- Supports a corrugated cable conduit along a robot's upper arm, between its clamp and its free loop at the elbow.
- Datum: the middle of the clamp, on the plane of the mounting posts.
- Conduit: 48 mm outside, with its axis 30 mm above the plane. It runs straight to 360 mm, then bends away.
- The clamp reaches 11 mm to each side of the datum.
- Two posts, at 68 and 218 mm, have M5 threads 9 mm deep, in line under the conduit's axis.
- When the arm is folded, one side of the conduit faces down and needs holding there. When the arm reaches forward, the opposite side faces down and needs the same.
- It bears the weight of the conduit and its cables, on an arm that swings at 174°/s.
- 300 a year, indoors.

The conduit needs a floor under it and a wall on the side that faces down when the arm is folded. An L of 3 mm steel sheet gives both with one bend.

The wall rises to 36 mm, above the conduit's axis at 30, so the conduit can't roll over it. Its inner face stands 1.5 mm from the conduit. The floor leaves 3 mm below the conduit, where the low button heads of the screws go.

The tray starts 18 mm from the datum, 7 mm clear of the clamp, and runs to 422 mm, so it still guides the conduit where the bend begins. The posts leave 204 mm overhanging, and the upright wall is what makes that end stiff. It is laser-cut from DC01, bent and powder-coated. Its edges are broken before the coat, since the conduit may rub on them.

When the arm reaches forward, the tray's open side faces down, and in a plain L the conduit would hang free from the clamp to the elbow. So a 4.8 mm cable tie goes round tray and conduit 340 mm from the datum, 20 mm before the bend. The wall's upper edge and the floor's free edge each have a notch there, 6 mm wide and 2 mm deep, so that the tie can't slide along the tray. The way round is about 190 mm, so the tie is a 300 mm one.

CAD program (build123d, mm):

```python
"""Conduit tray. z runs along the conduit from the tray's near end, 18 mm from the middle of the clamp; y is up from the posts."""

import math
from build123d import *

CLEAR = {3: 3.4, 4: 4.5, 5: 5.5, 6: 6.6, 8: 9, 10: 11, 12: 13.5}  # clearance holes
CLAMP_X = 222
TRAY_POSTS = (290, 440)
THICK = 3
TRAY_FROM, TRAY_TO, TRAY_W, TRAY_LIP = 18, 422, 54, 36
TIE_AT, TIE_NOTCH_W, TIE_NOTCH_DEPTH = 340, 6, 2  # the cable tie, from the middle of the clamp, and its two notches
DOWN = (Align.CENTER, Align.CENTER, Align.MAX)
WAYS = {"+X": (1, 0, 0), "-X": (-1, 0, 0), "+Y": (0, 1, 0), "-Y": (0, -1, 0), "+Z": (0, 0, 1), "-Z": (0, 0, -1)}


def facing(way, x=0, y=0, z=0):
    """A face at a point, looking that way. Its own x runs along X, or along Y if it looks along X."""
    return Plane((x, y, z), x_dir=(0, 1, 0) if "X" in way else (1, 0, 0), z_dir=WAYS[way])


def raised(places, by):
    return [place.offset(by) for place in places]


def drilled(places, d, depth, over=0):
    with Locations(*raised(places, over)):
        Cylinder(d / 2, depth + over, align=DOWN, mode=Mode.SUBTRACT)


def shape_of(points):
    """A face from corners (x, y), or (x, y, radius); a negative radius is a chamfer."""
    corners, points = points, []
    for before, p, after in zip(corners[-1:] + corners[:-1], corners, corners[1:] + corners[:1]):
        if len(p) == 3 and p[2] < 0:
            points += [tuple(a - (b - a) * p[2] / math.dist(p[:2], q[:2]) for a, b in zip(p[:2], q)) for q in (before, after)]
        else:
            points.append(p)
    if sum(a[0] * b[1] - b[0] * a[1] for a, b in zip(points, points[1:] + points[:1])) < 0:
        points = points[::-1]
    face = Face(Wire.make_polygon([p[:2] for p in points]))
    for x, y, r in (p for p in points if len(p) == 3):
        face = face.fillet_2d(r, [face.vertices().sort_by_distance((x, y, 0))[0]])
    return face if face.normal_at().Z > 0 else -face


def folded(line, t, length, radius=None):
    """Sheet of thickness t bent along z: line holds the corners of its middle."""
    middle = (radius or t) + t / 2
    points = [Vector(p) for p in line]
    ways = [(b - a).normalized() for a, b in zip(points, points[1:])]
    sides = []
    for side in (1, -1):
        across = [Vector(-w.Y, w.X) * side * t / 2 for w in ways]
        bends = [(p + (a + b) / (1 + u.dot(v)), middle - side * math.copysign(t / 2, u.cross(v).Z)) for p, a, b, u, v in zip(points[1:], across, across[1:], ways, ways[1:])]
        sides += [tuple(points[0] + across[0])[:2], *((p.X, p.Y, r) for p, r in bends), tuple(points[-1] + across[-1])[:2]][::side]
    extrude(shape_of(sides), amount=length)


TRAY_SCREWS = [(x - CLAMP_X, 0) for x in TRAY_POSTS]

with BuildPart() as tray:
    folded([(TRAY_W / 2 - 4, THICK / 2), (-TRAY_W / 2, THICK / 2), (-TRAY_W / 2, TRAY_LIP)], THICK, TRAY_TO - TRAY_FROM)
    drilled([facing("+Y", 0, THICK, x - TRAY_FROM) for x, _ in TRAY_SCREWS], CLEAR[5], THICK)
    with Locations((-TRAY_W / 2, TRAY_LIP, TIE_AT - TRAY_FROM), (TRAY_W / 2 - 4, THICK / 2, TIE_AT - TRAY_FROM)):  # the wall's upper edge, and the floor's free edge
        Box(2 * TIE_NOTCH_DEPTH, 2 * TIE_NOTCH_DEPTH, TIE_NOTCH_W, mode=Mode.SUBTRACT)

result = tray.part
```
